- Rim of a hinged solar lid on a pool robot; holds the panel down with as little shade as possible.
- Datum: centreline, y aft from the craft's middle, z above ground.
- Panel: 2.5 mm thick, 327 x 340 mm, rear edge at y = 222.4, top at z = 214.
- A tray meets it from below at z = 205.2, with 2.9 mm screws at x, y = ±45, -123.3; ±120, -123.3; ±169.4, -60; ±172, 55; ±166.4, 173; ±163.6, 203; ±125, 224.3; ±75, 226.
- It drops into a deck recess 363 mm wide, y = -129 to 231.5. Between x = ±123 a trough for the hinges takes the recess on to y = 238.6.
- Hinges: 3 mm pins at y = 233.5, z = 214.5, between posts 12.8 mm apart, centred on x = ±100. Up to 100 N each.
- A latch with a 63 mm pad pivots at y = -132.5, z = 207, and must stop when 20 degrees open.
- All-day sun. 20,000 a year.

Sun decides the material: ASA. To be stiff yet light, the rim is an inverted channel with a 2.2 mm top and 2 mm walls, 12.8 mm tall. The tray closes it from below. Bosses inside take the 16 screws, so none shows from above.

Only nine tabs, each 5 mm wide, reach over the panel, by about 3 mm. They shade some 9 × 5 × 3 = 135 mm² of more than 100,000. The opening runs straight down under them, so the tool's core forms their undersides without slides.

Each hinge knuckle is 12 mm wide, which leaves 0.8 mm between the posts. About 2.1 mm of wall surrounds its 3.25 mm hole, so 100 N gives 100 / (2 × 2.1 × 12) = 2 MPa. Each hole needs a slide.

A notch 67 mm wide takes the latch. Its rear edge, at y = -120.5, meets the pad at 20 degrees and is the stop.

The part in CadQuery (millimetres):

```python
"""Lid frame."""

from math import cos, radians, sin, tan
import cadquery as cq

THIN = 2.0
DRAFT = 1.0
PILOT = 2.3
BOSS = 6.5
LID_EDGE = (230.5, (168.5, 226), (180.5, 25), (173, -128), 26, 22)
PANEL_EDGE = (223, (154.5, 219), (164.3, 30), (157.5, -118.5), 18, 14)
LID_TOP = 218
PANEL_TOP = 214
TRAY_Z, TRAY_WALL = 203, 2.2
TAB_WIDTH, TABS = 5, [(154, 187), (159.5, 101), (160, 15), (157.5, -72)]
LID_SCREWS = [(45, -123.3), (120, -123.3), (169.4, -60), (172, 55), (166.4, 173), (163.6, 203), (125, 224.3), (75, 226)]
HINGE_X, HINGE_Y, HINGE_Z, HINGE_R = 100, 233.5, 214.5, 3.7
KNUCKLE = 12
PAD_Y = (-143, -123.5)
LATCH_Y = -132.5
LATCH_Z = 207
LATCH_OPEN = 20
NOTCH_X = 33.5
PIN_RUN = 3.25


def both(places):
    """Port places, and their twins to starboard."""
    return [(side * x, *rest) for side in (1, -1) for x, *rest in places]


def lean(height, draft=DRAFT):
    return abs(height) * tan(radians(draft))


def loft_between(lower, upper, z0, z1):
    return (
        cq.Workplane("XY", origin=(0, 0, z0))
        .placeSketch(lower, upper.moved(cq.Location((0, 0, z1 - z0))))
        .loft(ruled=True)
    )


def drafted(x0, x1, y0, y1, z0, z1, draft=DRAFT, radius=0):
    """A rectangle drawn from z0 to z1, narrowing by the draft."""

    def section(grow):
        sketch = cq.Sketch().rect(x1 - x0 + 2 * grow, y1 - y0 + 2 * grow)
        return sketch.vertices().fillet(radius + grow) if radius else sketch

    block = loft_between(section(0), section(-lean(z1 - z0, draft)), z0, z1)
    return block.translate(((x0 + x1) / 2, (y0 + y1) / 2, 0))


def lid_sketch(edge, grow=0):
    rear, rear_corner, middle, front_corner, rear_radius, front_radius = edge
    side = cq.Edge.makeThreePointArc(cq.Vector(*front_corner), cq.Vector(*middle), cq.Vector(*rear_corner))
    stern = cq.Edge.makeThreePointArc(
        cq.Vector(*rear_corner), cq.Vector(0, rear), cq.Vector(-rear_corner[0], rear_corner[1])
    )

    def moved(point, come, go):
        return (point + (come + go).cross(cq.Vector(0, 0, grow)) * (1 / (1 + come.dot(go)))).toTuple()[:2]

    x1, y1 = moved(cq.Vector(*rear_corner), side.tangentAt(1), stern.tangentAt(0))
    x2, y2 = moved(side.positionAt(0.5), side.tangentAt(0.5), side.tangentAt(0.5))
    x3, y3 = moved(cq.Vector(*front_corner), cq.Vector(1, 0, 0), side.tangentAt(0))
    return (
        cq.Sketch()
        .arc((x3, y3), (x2, y2), (x1, y1))
        .arc((x1, y1), (0.0, rear + grow), (-x1, y1))
        .arc((-x1, y1), (-x2, y2), (-x3, y3))
        .segment((-x3, y3), (x3, y3))
        .assemble()
        .vertices(">Y")
        .fillet(rear_radius + grow)
        .reset()
        .vertices("<Y")
        .fillet(front_radius + grow)
        .reset()
    )


def lid_prism(edge, z0, z1, grow=0, draft=DRAFT):
    """The lid's or the panel's outline from z0 to z1, narrowing by the draft."""
    return loft_between(lid_sketch(edge, grow), lid_sketch(edge, grow - lean(z1 - z0, draft)), z0, z1)


def latch_stop_y():
    """Where the pad's rear edge stands when the latch is fully open."""
    return LATCH_Y + (PAD_Y[1] - LATCH_Y) * cos(radians(LATCH_OPEN)) + (PANEL_TOP + 0.3 - LATCH_Z + 3.2) * sin(radians(LATCH_OPEN))


def knuckle(x):
    y, z, r = HINGE_Y, HINGE_Z, HINGE_R
    corner = r - 0.01
    return (
        cq.Workplane("YZ", origin=(x - KNUCKLE / 2, 0, 0))
        .moveTo(y - 9, z + r)
        .lineTo(y + r - corner, z + r)
        .tangentArcPoint((y + r, z + r - corner), relative=False)
        .lineTo(y + r, z - r + corner)
        .tangentArcPoint((y + r - corner, z - r), relative=False)
        .lineTo(y - 2, z - r)
        .lineTo(y - 6, z - r - 3)
        .lineTo(y - 9, z - r - 3)
        .close()
        .extrude(KNUCKLE)
    )


low = TRAY_Z + TRAY_WALL
screws = both(LID_SCREWS)

# channel under the frame, leaving the walls and the screw bosses
height = LID_TOP - (low - 2)
bosses = []
for x, y in screws:
    r = (5.6 if abs(x) > 160 else BOSS + 2) / 2
    bosses.append(cq.Solid.makeCone(r, r + lean(height), height, cq.Vector(x, y, low - 2)))
channel = (
    lid_prism(LID_EDGE, low - 1, LID_TOP - TRAY_WALL, -THIN)
    .cut(lid_prism(PANEL_EDGE, low - 2, LID_TOP, THIN, -0.6))
    .cut(drafted(-NOTCH_X - THIN, NOTCH_X + THIN, -140, -110, low - 2, LID_TOP, -DRAFT))
    .cut(cq.Workplane("XY").newObject(bosses))
)

# rim around the panel
frame = (
    lid_prism(LID_EDGE, low, LID_TOP)
    .faces(">Z")
    .edges()
    .fillet(3)
    .cut(lid_prism(PANEL_EDGE, PANEL_TOP, LID_TOP + 1, 0, -2))
    .cut(lid_prism(PANEL_EDGE, PANEL_TOP, low - 1, 0, -DRAFT))
)

# panel tabs and hinge knuckles
for x, y in TABS:
    for x0 in (x, -x - 6):
        frame = frame.union(drafted(x0, x0 + 6, y - TAB_WIDTH / 2, y + TAB_WIDTH / 2, PANEL_TOP, LID_TOP, 2))
frame = frame.union(
    drafted(-TAB_WIDTH / 2, TAB_WIDTH / 2, PANEL_EDGE[0] - 4, PANEL_EDGE[0] + 2, PANEL_TOP, LID_TOP, 2)
)
for x in (HINGE_X, -HINGE_X):
    frame = frame.union(knuckle(x))

# pilot holes with their lead-ins
r = PILOT / 2
pilot = (
    cq.Workplane("XZ")
    .polyline([(0, -1), (r + 0.4, -1), (r + 0.4, 0), (r + 0.05, 0.6), (r + 0.05 - lean(9, 0.6), 9), (0, 9)])
    .close()
    .revolve(360, (0, 0, 0), (0, 1, 0))
    .translate((0, 0, low))
    .val()
)
pilots = cq.Workplane("XY").pushPoints(screws).eachpoint(lambda loc: pilot.moved(loc))
frame = frame.cut(channel).cut(pilots)

# latch notch
frame = frame.cut(
    drafted(-NOTCH_X, NOTCH_X, -140, latch_stop_y(), low - 1, LID_TOP + 1, -0.6, radius=2)
).cut(drafted(-NOTCH_X + 4, NOTCH_X - 4, -130, -110, PANEL_TOP + 0.3, LID_TOP + 1, -30))

# hinge pin holes
for x in (HINGE_X, -HINGE_X):
    frame = frame.cut(
        cq.Workplane("YZ", origin=(x - KNUCKLE, HINGE_Y, HINGE_Z)).circle(PIN_RUN / 2).extrude(2 * KNUCKLE)
    )

result = frame
```
